The front of a soldering machine's fume hood is closed by a pair of doors, through which the operator watches the iron. Positions are from the hood's middle (x) and the bench (z).
- The opening is 690 wide, and its top edge is at z = 877. Below z = 480 it stays free for loading.
- Each door has two hinges on the outer side, at z = 540 and 818. Each hinge has M5 screws at x = 332, 24 apart.
- A bought pull snaps into a cut-out of 33 x 80, corner radius 7, in a 5 mm wall. It sits near the middle of the hood, within easy reach.
- A strike plate for a magnetic catch of 20 N has M4 screws at x = 43 and 67, z = 858.
- A user may hang on the pull with 50 N.
- One part for both sides, 600 a year.

To serve left and right, the door must work from either face. So it is a flat sheet with plain holes and no countersinks; turned over, it is the other hand.

Clear acrylic of 5 mm suits the snap-in pull, and a laser cuts outline, cut-out and holes in one pass. The door is 341 x 391. That leaves 2 mm at the post, 3 at the top and 4 between the doors, and its lower edge at z = 483 keeps the loading space free. The outer corners have a 9 mm radius, so that no sharp point swings at face height.

I put the pull at x = 50, far from the hinges, where the catch is overcome with about 20 N. Hanging on it with 50 N gives 50 x 0.296 = 15 N m. The hinges are 278 mm apart, so each takes 53 N sideways, shared by two screws: about 1 MPa in the acrylic.

The part in build123d (millimetres):

```python
"""Front door."""

from build123d import *

RIGHT = (1, 0, 0)
REAR = (0, 1, 0)
CUT = Mode.SUBTRACT
CLEAR = {3: 3.4, 4: 4.5, 5: 5.5, 6: 6.6, 8: 9}


def pair(half, middle=0):
    return (middle - half, middle + half)


def grid(xs, ys, zs):
    """Every point with one of these x, y and z."""
    xs, ys, zs = (v if isinstance(v, tuple) else (v,) for v in (xs, ys, zs))
    return [(x, y, z) for x in xs for y in ys for z in zs]


def frame(origin, x_way, z_way):
    return Location(Plane(origin=origin, x_dir=x_way, z_dir=z_way))


def shifted(points, x=0, y=0, z=0):
    return [(a + x, b + y, c + z) for a, b, c in points]


DOOR_T = 5
DOOR_TOP, DOOR_LOW, DOOR_X, HINGE_X = 874, {-1: 483, 1: 527}, (2, 343), 346
HINGE_Z = {-1: (540, 818), 1: (582, 818)}
HINGE_HOLE_X = 14
HINGE_HOLE_Z = pair(12)
HANDLE_X = 50
HANDLE_Z = 673
HANDLE_CUT = (33, 80)
CATCH_X = 55
STRIKE_Z = 858
STRIKE_SCREWS = pair(12)


def facing(points, way):
    """A place at each point, with its z along way."""
    return [frame(p, REAR if abs(way[0]) > 0.9 else RIGHT, way) for p in points]


def holes(points, way, d, depth):
    """Plain holes in the face that looks along way."""
    with Locations(*facing(points, way)):
        Cylinder(d / 2, depth, align=(Align.CENTER, Align.CENTER, Align.MAX), mode=CUT)


def patch(xs, ys, mode=Mode.ADD, radius=0):
    with Locations((sum(xs) / 2, sum(ys) / 2)):
        size = abs(xs[1] - xs[0]), abs(ys[1] - ys[0])
        RectangleRounded(*size, radius, mode=mode) if radius else Rectangle(*size, mode=mode)


end = -1

with BuildPart() as leaf:
    with BuildSketch(Plane.XZ):
        patch(DOOR_X, (DOOR_LOW[end], DOOR_TOP), radius=9)
        with Locations((HANDLE_X, HANDLE_Z)):
            RectangleRounded(*HANDLE_CUT, 7, mode=CUT)
    extrude(amount=DOOR_T / 2, both=True)
    holes([(HINGE_X - HINGE_HOLE_X, DOOR_T / 2, z + d) for z in HINGE_Z[end] for d in HINGE_HOLE_Z], REAR, CLEAR[5], DOOR_T)
    holes(shifted(grid(STRIKE_SCREWS, DOOR_T / 2, STRIKE_Z), CATCH_X), REAR, CLEAR[4], DOOR_T)

result = leaf.part
```
